This part joins a bought levelling foot to the corner of a machine frame. Sizes in mm, measured downward from the underside of the frame's corner plate, on the post's axis.

- Above: the plate, 12 thick with a hole of 9, then the post with an M8 thread 14 deep.
- Below: the foot's M16 stud. With the machine parked, the stud's top is at 23 and the top of its hand wheel, 52 across, at 56.
- A lock nut M16, 24 across flats and 8 high, lies between this part and the hand wheel.
- For rolling, the foot must screw up by 8 with the nut in place.
- A castor swings past at 46 from the axis.
- Load: 1.12 kN downward, when 229 kg rock on two opposite feet.
- Indoor floors, wiped with a damp cloth. We need 120 a year.

Nut and travel take 8 mm each out of the 56 above the hand wheel, so the sleeve is 40 mm long.

One hole has to serve two screws. An M8 cap screw goes in first and holds the sleeve to the post; the foot's stud then follows in the same hole. The M16 thread's core of 14 mm lets the screw's 13 mm head through. The head sits on a floor 6 mm thick and ends at 14. Screwed up by 8, the stud ends at 15 and so stays 1 mm clear of it.

The thread runs from the mouth to 12 mm below the plate. Parked, 17 mm of it are engaged, about one diameter.

The outside is 38 mm at the plate and tapers to 33 at the mouth. That still gives the whole nut a seat, as it measures 27.7 across its corners. The ring round the thread there carries at most 1,120 / 654 mm² = 1.7 MPa, so aluminium is enough.

All of it is round, so it is turned from bar, then anodised black.

CAD program (OpenSCAD, mm):

```openscad
// Foot sleeve.

$fn = 96;

sleeve_d = 38;
sleeve_tip = 33;
sleeve_h = 40;
sleeve_floor = 6;
sleeve_thread = 28;
foot_thread = 16;
foot_pitch = 2;
clear_m8 = 9;
eps = 0.01;

// A blind hole from the current place along its -z.
module bore(d, depth) {
    translate([0, 0, -depth])
        cylinder(d = d, h = depth + eps);
}

difference() {
    rotate_extrude()
        polygon([
            [0, 0],
            [sleeve_d / 2, 0],
            [sleeve_d / 2, sleeve_h / 3],
            [sleeve_tip / 2, sleeve_h],
            [0, sleeve_h]
        ]);
    translate([0, 0, -eps])
        cylinder(d = clear_m8, h = sleeve_h + 2 * eps);
    translate([0, 0, sleeve_h]) {
        bore(foot_thread - foot_pitch, sleeve_h - sleeve_floor);
        bore(foot_thread, sleeve_thread);
    }
}
```
